- Where a furniture handle's post meets a drawer front or door, this part sits between the two and protects the wood.
- Datum: the fixing screw's axis at the panel's face.
- Panel: flat lacquered wood with a 4.5 mm hole. An M4 screw comes through it from behind.
- Post: its flat round end, 8.9 in diameter, bears on this part 12 mm out from the panel. The screw threads into it.
- The handle's bar runs parallel to the panel, 30 to one side of the axis, and fingers reach in behind it. Keep within 20 of the axis on that side.
- Load: 75 N outwards at the bar, half of a 150 N pull on a handle with two posts, so 2,250 Nmm also tries to tilt the post.
- Indoor use, touched daily; dark metal look.
- Eight to a dresser: 24,000 a year.

Tilting sizes the foot. Levering on the post's 8.9 mm end, it loads the screw with 75 + 2,250/4.45 = 581 N, so the panel is pressed with 506, off centre. A plate 22 × 36, longer along the bar, spreads that; a bare 10.5 mm stem would dent the lacquer.

At 24,000 a year it is a zinc die casting, with its hole cast in. The plate is 2.5 thick; a low cone rises to 4 and leads into a stem that reaches the post at 12. The stem tapers from 10.5 to 9.7, so its end is slightly larger than the post.

All walls have at least 2° of draft. The hole opens from 4.5 at the panel to 5.3 at the post, leaving over 2 mm of metal round it. A 0.5 mm fillet eases the stem's root. The casting is tumbled, coppered to keep the nickel bath off the zinc, and nickel plated. Plain nickel is bright, so a coat of black nickel follows for the dark look, with clear lacquer against wear.

CAD program (FreeCAD, mm):

```python
"""Backplate."""

import math

import FreeCAD as App
import Part
from FreeCAD import Vector

PULL_HOLE = 4.5
PLATE_L, PLATE_W, PLATE_T, BOSS_D, BOSS_H = 36, 22, 2.5, 18, 4
PLATE_R = 2
STEM_D, STEM_H, STEM_R = 10.5, 12, 0.5  # the foot of the post is cast on the plate
DRAFT = 2

# drafted plate: two crossing prisms and a quarter cone in each corner
inset = PLATE_T * math.tan(math.radians(2 * DRAFT))
x, y = PLATE_L / 2, PLATE_W / 2
cx, cy = x - PLATE_R, y - PLATE_R

along_y = Part.Face(Part.makePolygon([
    Vector(-x, -cy, 0),
    Vector(x, -cy, 0),
    Vector(x - inset, -cy, PLATE_T),
    Vector(-x + inset, -cy, PLATE_T),
    Vector(-x, -cy, 0),
])).extrude(Vector(0, 2 * cy, 0))
along_x = Part.Face(Part.makePolygon([
    Vector(-cx, -y, 0),
    Vector(-cx, y, 0),
    Vector(-cx, y - inset, PLATE_T),
    Vector(-cx, -y + inset, PLATE_T),
    Vector(-cx, -y, 0),
])).extrude(Vector(2 * cx, 0, 0))

corner = Part.makeCone(PLATE_R, PLATE_R - inset, PLATE_T, Vector(0, 0, 0), Vector(0, 0, 1), 90)
corners = [
    corner.rotated(Vector(0, 0, 0), Vector(0, 0, 1), angle).translated(Vector(px, py, 0))
    for px, py, angle in [(cx, cy, 0), (-cx, cy, 90), (-cx, -cy, 180), (cx, -cy, 270)]
]
plate = along_y.multiFuse([along_x] + corners).removeSplitter()

boss = Part.makeCone(BOSS_D / 2, BOSS_D / 2 - 2, BOSS_H - PLATE_T, Vector(0, 0, PLATE_T))
spread = STEM_H * math.tan(math.radians(DRAFT))
stem = Part.makeCone(STEM_D / 2, STEM_D / 2 - spread, STEM_H)
bore = Part.makeCone(PULL_HOLE / 2, PULL_HOLE / 2 + spread, STEM_H)

# the edge where the stem meets the top of the boss
stem_foot = App.BoundBox(
    -STEM_D / 2, -STEM_D / 2, BOSS_H - 0.1,
    STEM_D / 2, STEM_D / 2, BOSS_H + 0.1,
)

body = plate.fuse(boss).fuse(stem).removeSplitter()
body = body.makeFillet(STEM_R, [e for e in body.Edges if stem_foot.isInside(e.BoundBox)])
result = body.cut(bore)

Part.show(result)
```
